Drone propeller, two folding blades: each blade's pivot is held below by a hub and above by this piece. 1,440 a year.

Measure from the rotor's axis, with x through the pivots.
- Hub pillar below: top face 23 x 10, long way on x, with an M3 thread in its middle.
- Pivots: 5 mm hardened shoulders at x = ±21.5 that pass right through. The screw heads stand 3.1 mm above the pillar's top, and must not clamp this piece.
- Blade washers, 10 across, run against its underside.
- Each blade pulls outward with 1.6 kN at 6,000 rpm; half comes here.
- The assembled propeller is trimmed with small dabs of putty, which need somewhere to stay put.

The two blades pull in opposite directions, so this is a flat tie in tension and a strip of sheet will do. It is laser-cut, and the pivot holes are then drilled and reamed in a jig, because a laser edge is neither round nor smooth enough for a 5.03 mm seat.

The strip is 10 mm wide, to match pillar and washers, and 3 mm thick, which leaves 0.1 mm under the screw heads. At a pivot hole 15 mm² remains, so 800 N gives 53 MPa; the bearing pressure on the shoulder is about the same. 7075-T6 leaves a good margin for a load that comes back at every start.

A 3.4 mm hole in the middle takes the M3 screw. The reamed holes, not that screw, set the plate's position. Two 3.5 mm holes at x = ±14, just beyond the pillar, hold the balancing putty.

The part in FreeCAD (millimetres):

```python
"""Hub plate."""

import FreeCAD as App
import Part
from FreeCAD import Vector

M3_CLEAR = 3.4
PIVOT_R = 21.5
TOP_PLATE_W, TOP_PLATE_T, SIGHT_R, SIGHT_D = 10, 3, 14, 3.5
PIVOT_D = 5
PIVOT_PLAY = 0.03

r = TOP_PLATE_W / 2
outline = Part.Wire([
    Part.LineSegment(Vector(-PIVOT_R, -r, 0), Vector(PIVOT_R, -r, 0)).toShape(),
    Part.Arc(Vector(PIVOT_R, -r, 0), Vector(PIVOT_R + r, 0, 0), Vector(PIVOT_R, r, 0)).toShape(),
    Part.LineSegment(Vector(PIVOT_R, r, 0), Vector(-PIVOT_R, r, 0)).toShape(),
    Part.Arc(Vector(-PIVOT_R, r, 0), Vector(-PIVOT_R - r, 0, 0), Vector(-PIVOT_R, -r, 0)).toShape(),
])
plate = Part.Face(outline).extrude(Vector(0, 0, TOP_PLATE_T))

holes = [Part.makeCylinder(M3_CLEAR / 2, TOP_PLATE_T)]
for x in (-SIGHT_R, SIGHT_R):
    holes.append(Part.makeCylinder(SIGHT_D / 2, TOP_PLATE_T, Vector(x, 0, 0)))
for x in (-PIVOT_R, PIVOT_R):
    holes.append(Part.makeCylinder((PIVOT_D + PIVOT_PLAY) / 2, TOP_PLATE_T, Vector(x, 0, 0)))
plate = plate.cut(holes)

result = plate
Part.show(result)
```
